In an exercise bike's brake, this part presses a felt pad on the rim of the flywheel. The datum is the wheel's axis, with heights along the brake rod. The rim's radius is 243 mm. The felt is 6 mm thick and 20 wide, reaches from 22 mm behind the axis to 56 ahead, and hangs 1.5 mm clear when off. The rod's nut pushes down 41 mm ahead of the axis, on a steel plate 26 x 24 x 2 whose underside is at height 262. A spring leaf 24 mm wide, its underside also at 262, holds the part from behind by two 4.2 mm tapping screws, 45 and 29 mm behind the axis. A hand push is 200 N, and the drag is about 50 N. Sweat drips on it. 3,000 a year.

Felt needs an even backing, so the underside is an arc of radius 243 + 1.5 + 6 = 250.5 mm, concentric with the rim when the brake is off. Leaf and plate share one flat back at height 262. That leaves 11.5 mm of depth at the middle and more toward the ends.

I mould it in PA6 with 30% glass, which is stiff, holds tapping screws and doesn't rust. A solid block this thick would sink and warp, so it is cored from both faces: from above down to a 3 mm floor over the felt, and from below, behind the felt, up to a 3.5 mm roof under the leaf. The steel plate spans two cross walls, which carry the nut's push down to the felt together with a rib between them. The two pockets under the plate are cored from above too, down to the same 3 mm floor: from below, they would open onto the felt and leave it without backing over about 18 x 8.5 mm each, a fifth of its back and right below the nut. The plate bridges them: even without the rib, 200 N in the middle of a 21 mm span gives 200 x 21 / 4 / (24 x 2² / 6) = 66 MPa, which is little for steel. All pockets open along the mould's pull, with about 1° of draft.

It is 113 mm long, to take in both screws and the felt, and 28 wide, 2 mm more than the leaf on each side. The screws bite in lugs left standing in the rear pocket.

The model, in CadQuery:

```python
"""Brake shoe."""

import cadquery as cq

WHEEL_R = 243
PAD_GAP = 1.5
FELT = 6
SHOE_W = 28
SHOE_TOP = 262
SHOE_ENDS = (-52, 61)
SHOE_SCREWS = (-45, -29)


def patch(x0, x1, y0, y1, r):
    """A rectangle between these limits."""
    return (
        cq.Sketch()
        .push([((x0 + x1) / 2, (y0 + y1) / 2)])
        .rect(x1 - x0, y1 - y0)
        .reset()
        .vertices()
        .fillet(r)
        .reset()
    )


def hanging(sketch):
    """A prism from the top of the shoe down, narrowing by 1 degree."""
    return (
        cq.Workplane("XY")
        .placeSketch(sketch)
        .extrude(25, taper=1)
        .rotate((0, 0, 0), (1, 0, 0), 180)
        .translate((0, 0, SHOE_TOP))
    )


def drum(r):
    return cq.Workplane("XZ").circle(r).extrude(20, both=True)


SHOE_R = WHEEL_R + PAD_GAP + FELT

x0, x1 = SHOE_ENDS
shoe = hanging(patch(x0, x1, -SHOE_W / 2, SHOE_W / 2, 3))
for a, b in ((-22, -2), (1, 27), (30, 48), (51, 58)):  # a floor stays over the felt
    for y0, y1 in ((-11, -1.2), (1.2, 11)):
        shoe = shoe.cut(hanging(patch(a, b, y0, y1, 1.5)).cut(drum(SHOE_R + 3)))
shoe = shoe.cut(drum(SHOE_R))

lugs = [(SHOE_SCREWS[0] - 1.5, 0), (SHOE_SCREWS[1] + 1.5, 0)]
screw_pocket = patch(x0 + 3, -25, -11, 11, 1.5).push(lugs).rect(11, 7.6, mode="s").reset()
shoe = shoe.cut(
    cq.Workplane("XY", origin=(0, 0, SHOE_TOP - 25))
    .placeSketch(screw_pocket)
    .extrude(21.5, taper=0.7)
)

screw_hole = (
    cq.Workplane("XZ")
    .polyline([(0, 0), (1.6, 0), (1.85, -25), (0, -25)])
    .close()
    .revolve(360, (0, 0, 0), (0, 1, 0))
)
for x in SHOE_SCREWS:
    shoe = shoe.cut(screw_hole.translate((x, 0, SHOE_TOP)))

result = shoe
```
